Four pivots of a robot's levelling linkage each have two tapered roller bearings on a 25 mm journal. Something must keep the inner rings on the pin.

Seen from the end face of the last inner ring:
- the journal stops 0.5 mm short of it and has an M8 thread in its centre, 20 mm deep;
- the bearing's cage turns just outside a 30 mm circle and must not be touched;
- a cover, which swings with the rod, leaves a space 39 mm across and 8 mm high.

Side pull from the rod stays below 200 N, but the rings must be clamped so firmly that they don't creep as the joint swings. The space is filled with grease. 1,200 are needed a year.

A thick washer under one central screw does the job. It is 30 mm across, the most that the cage allows, so it bears on the ring from 25 to 30 mm. Since the journal ends 0.5 mm short, the washer always clamps the ring and never lands on the pin first.

Height is the tight dimension. The head of an M8 cap screw would need 8 mm by itself, the whole space. Even a button head, 4.4 high, would leave only 1.6 for the washer if 2 mm is to stay free. I countersink the screw instead: the washer is 6 thick, the head lies flush and 2 mm stays free under the cover. The cone leaves about 1.5 mm of straight 9 mm bore at the bottom.

It is turned from C45 bar in one clamping, with bore, countersink and a 0.5 mm chamfer on the outer edge, then parted off. Stamping would need a tool and a second operation for the deep countersink, which 1,200 a year hardly repay.

The model, in CadQuery:

```python
"""Rod retainer."""

import cadquery as cq

LEAD = 0.5  # chamfer on the washer's outer edge
CLEAR = {3: 3.4, 4: 4.5, 5: 5.5, 6: 6.6, 8: 9, 10: 11, 12: 13.5, 16: 17.5}
RETAINER_T = 6
ABUTMENT_D = 30  # what bears on a cone's small end stays inside its cage

result = (
    cq.Workplane("XY")
    .circle(ABUTMENT_D / 2)
    .extrude(RETAINER_T)
    .faces(">Z")
    .edges()
    .chamfer(LEAD)
    .faces(">Z")
    .workplane()
    .cskHole(CLEAR[8], 2 * 1.12 * 8, 90)
)
```
